Background: a flat film pumps liquid when air pushes it down and vacuum lifts it. The part wanted closes the air side and clamps the stack beneath. Datum: plate's underside z = 0, front edge y = 0, edges x -46.5 and 51.5, rear edge y 101; mm.

- Film: 68 x 0.2, centred at (2.5, 41.5), in a recess 0.15 deep in the PTFE block below. It works over 55 across and must sweep 5.4 mL upward, then rest supported.
- Air to 172 kPa, vacuum -70 kPa, by an M3 elbow on the left edge at y 45.
- Eight M4 bolts, 630 N each: (-38.5, 29), (-41.5, 67.5), (-13.5, 7.5), (22.5, 9.5), (45.5, 28.5), (45.5, 67), (-19, 93), (25, 92.5). Each has springs 8 across and 5 high, a 0.5 washer and a 2.8 head, none above the plate.
- Dowels 3: x -38 and 43, y 10.5 and 89.
- Label pins 1.6 x 3: (-20, 31), (24, 31).
- Make 1,500 a year.

To sweep 5.4 mL over 55, a spherical dish must be 4.5 deep: π × 4.5 × (3 × 27.5² + 4.5²)/6 = 5,390 mm³. The film comes to rest on it. A 17 radius blends its edge so that the film does not bend over a corner.

I mill the plate from 304, to clamp evenly over soft PTFE. Its thickness of 9.5 follows from the dish, a 2 air gallery above it and 1.5 of steel on either side of the gallery. The gallery starts at the elbow's thread and meets a 1.5 hole near the dish's middle.

The rim of the film is nipped by 0.05. A 60 x 1.5 O-ring in a groove with a 61 bore, 2 wide and 1.15 deep, backs that seal. The groove squeezes it by (1.5 - 1.15)/1.5 = 23%, and its bore stretches the ring a little, so that it stays in as the plate is laid on.

Springs, washer and head add up to 8.3, so the bolt seats are 8.5 across and that deep. They leave 1.2 of floor: 630/(π × 8.5 × 1.2) = 20 MPa in shear, with the block supporting it.

The part in FreeCAD (millimetres):

```python
"""Top plate."""

import FreeCAD as App
import Part
from FreeCAD import Vector
import math

X = Vector(1, 0, 0)
Z = Vector(0, 0, 1)
PITCH = {2: 0.4, 2.5: 0.45, 3: 0.5, 4: 0.7, 5: 0.8, 6: 1, 8: 1, 10: 1, 11.11: 1.27, 12: 1.5, 16: 1.5, 30: 1, 32: 1}  # fine from M8 on; 11.11 is 7/16-20 UNF
CLEAR = {2: 2.2, 2.5: 2.9, 3: 3.4, 4: 4.3, 5: 5.3}
DEPTH = {2: 4, 2.5: 7.5, 3: 6, 4: 7.5, 5: 5.5}  # of blind threads
HEAD_X, HEAD_W, HEAD_L = 2.5, 98, 101
LEFT = HEAD_X - HEAD_W / 2
BOTTOM_T, BLOCK_T, VALVE_T, TOP_T = 13, 9.5, 12.5, 9.5
Z_BOTTOM = 68.5
Z_DISPENSE = Z_BOTTOM + BOTTOM_T
Z_VALVE = Z_DISPENSE + BLOCK_T
Z_FEED = Z_VALVE + VALVE_T
Z_TOP = Z_FEED + BLOCK_T
BOLTS = [(-38.5, 29), (-41.5, 67.5), (-13.5, 7.5), (22.5, 9.5), (45.5, 28.5), (45.5, 67), (-19, 93), (25, 92.5)]
DISC_STACK = (8, 4.2, 5)
BOLT_SEAT_D = 8.5
BOLT_HEAD = 2.8
WASHER_T = 0.5
BOLT_SEAT = BOLT_HEAD + WASHER_T + DISC_STACK[2]
DOWELS = [(HEAD_X + s * 40.5, y) for s in (-1, 1) for y in (10.5, 89)]
DOWEL_HOLE = 3.1
LABEL_AT = (2, 31)
LABEL_PINS = 44
RIVETS, RIVET_HOLE = [(LABEL_AT[0] + s * LABEL_PINS / 2, LABEL_AT[1]) for s in (-1, 1)], (1.6, 3.5)
FEED_AXIS = (HEAD_X, 41.5)
GALLERY = 2
AIR_HOLE = 1.5
FEED_D = 55
FEED_DISH = 4.5
DISH_EDGE = 17
DISH_R = (FEED_D**2 / 4 + FEED_DISH**2) / (2 * FEED_DISH)
DISH_END = math.sqrt(FEED_D**2 / 4 + 2 * FEED_DISH * DISH_EDGE)
DISH_TURN = (DISH_END * DISH_R / (DISH_R + DISH_EDGE), FEED_DISH * DISH_EDGE / (DISH_R + DISH_EDGE))
FEED_RING = (60, 61)
GLAND_W, GLAND_DEPTH = 2, 1.15
FEED_AIR = (45, 120)


def rod(d, z0, z1, point):
    """An upright cylinder at point (x, y)."""
    return Part.makeCylinder(d / 2, z1 - z0, Vector(*point, z0))


def drill(mouth, way, d, depth):
    """A drilled hole with its point."""
    hole = Part.makeCylinder(d / 2, depth, mouth, way)
    return hole.fuse(Part.makeCone(d / 2, 0, 0.3 * d, mouth + way * depth, way))


def tap(mouth, way, d):
    """A blind tapped hole, drilled three pitches deeper."""
    hole = drill(mouth, way, d - PITCH[d], DEPTH[d] + 3 * PITCH[d])
    return hole.fuse(Part.makeCylinder(d / 2, DEPTH[d], mouth, way))


def ring_groove(point, bore):
    """A round groove for the O-ring behind a diaphragm's rim, which it squeezes 23%."""
    return rod(bore + 2 * GLAND_W, 0, GLAND_DEPTH, point).cut(rod(bore, 0, GLAND_DEPTH, point))


def dish(point):
    """The spherical half of the feed chamber, with a blend for the diaphragm to bend over."""
    half_turn = math.asin(DISH_END / (DISH_R + DISH_EDGE)) / 2
    s, c = math.sin(half_turn), math.cos(half_turn)
    centre = Vector(0, 0, 0)
    top = Vector(0, 0, FEED_DISH)
    turn = Vector(DISH_TURN[0], 0, DISH_TURN[1])
    end = Vector(DISH_END, 0, 0)
    half = Part.Wire([
        Part.LineSegment(centre, end).toShape(),
        Part.Arc(end, Vector(DISH_END - DISH_EDGE * s, 0, DISH_EDGE * (1 - c)), turn).toShape(),
        Part.Arc(turn, Vector(DISH_R * s, 0, FEED_DISH - DISH_R * (1 - c)), top).toShape(),
        Part.LineSegment(top, centre).toShape(),
    ])
    return Part.Face(half).revolve(centre, Z, 360).translated(Vector(*point, 0))


t, y, z = TOP_T, FEED_AIR[0], FEED_AIR[1] - Z_TOP
plate = Part.makeBox(HEAD_W, HEAD_L, t, Vector(LEFT, 0, 0))
for points, d in ((BOLTS, CLEAR[4]), (DOWELS, DOWEL_HOLE)):
    for point in points:
        plate = plate.cut(rod(d, -5, t + 5, point))
for bolt in BOLTS:
    plate = plate.cut(rod(BOLT_SEAT_D, t - BOLT_SEAT, t, bolt))
plate = plate.cut(ring_groove(FEED_AXIS, FEED_RING[1]))
plate = plate.cut(dish(FEED_AXIS))
plate = plate.cut(drill(Vector(LEFT, y, z), X, GALLERY, FEED_AXIS[0] - LEFT + 1))
plate = plate.cut(drill(Vector(FEED_AXIS[0], y, 0), Z, AIR_HOLE, z))
plate = plate.cut(tap(Vector(LEFT, y, z), X, 3))
for rivet in RIVETS:
    plate = plate.cut(drill(Vector(*rivet, t), -Z, *RIVET_HOLE))

result = plate
Part.show(result)
```
